A small guided vehicle for indoor floors has a welded underframe. This part is the crosswise member at floor level. It ties the two sides together and carries suspension loads and equipment.

Measured from the vehicle's centreline:
- It spans between two side members, 30 mm high, whose facing sides stand 267 mm to each side. It stays joined to them for good.
- The worst-placed one takes two vertical forces of 750 N, 65 mm to each side of the centre.
- Two M5 threaded pillars, 130 mm tall, stand on top at 135 mm to each side. They hold a light equipment plate. Only the top face can be reached when they are fitted.
- Room in height: from 30 to 65 mm above the floor.
- Indoor, dry and dusty.
- 240 a year.

The forces act 202 mm in from the ends, so the bending moment is 750 x 202 = 151 N m. A 30 x 30 x 2 mm square tube in S235 has a section modulus of about 1,800 mm³, which gives 84 MPa even with ends free to turn. That is well under the 235 MPa yield, and the tube matches the height of the side members it is welded to.

It is sawn square to 534 mm, so the ends butt against the side members without shaping.

The pillars need threads, but a 2 mm wall is too thin to tap for M5. Two 7 mm holes in the upper wall, at 135 mm from the middle, take M5 blind rivet nuts, which are set from above. The lower wall stays whole. At the holes the moment is down to 750 x 132 = 99 N m, and the weakened section sees about 66 MPa, less than the middle.

CAD program (CadQuery, mm):

```python
"""Floor tube, drawn along x about its own middle, which lies on the vehicle's centreline, 47 mm above the floor."""

import cadquery as cq

WIDTH = 600
SHEET = 2
TUBE, TUBE_WALL, TUBE_R = 30, 2, 4
RIVET_D = 7
RIVET_HEAD = 1
RAIL_Y = WIDTH / 2 - SHEET - RIVET_HEAD - TUBE / 2
CROSS_L = 2 * RAIL_Y - TUBE
PILLAR_Y = 135
SIDES = (-1, 1)  # left, right
FLOOR_HOLES = [(side * PILLAR_Y, 0) for side in SIDES]

bore = (
    cq.Workplane("XY")
    .box(CROSS_L, TUBE - 2 * TUBE_WALL, TUBE - 2 * TUBE_WALL)
    .edges("|X")
    .fillet(TUBE_R - TUBE_WALL)
)

tube = (
    cq.Workplane("XY")
    .box(CROSS_L, TUBE, TUBE)
    .edges("|X")
    .fillet(TUBE_R)
    .cut(bore)
)

rivet_holes = (
    cq.Workplane("XY", origin=(0, 0, TUBE / 2))
    .pushPoints(FLOOR_HOLES)
    .circle(RIVET_D / 2)
    .extrude(2 * TUBE_WALL, both=True)
)

result = tube.cut(rivet_holes)
```
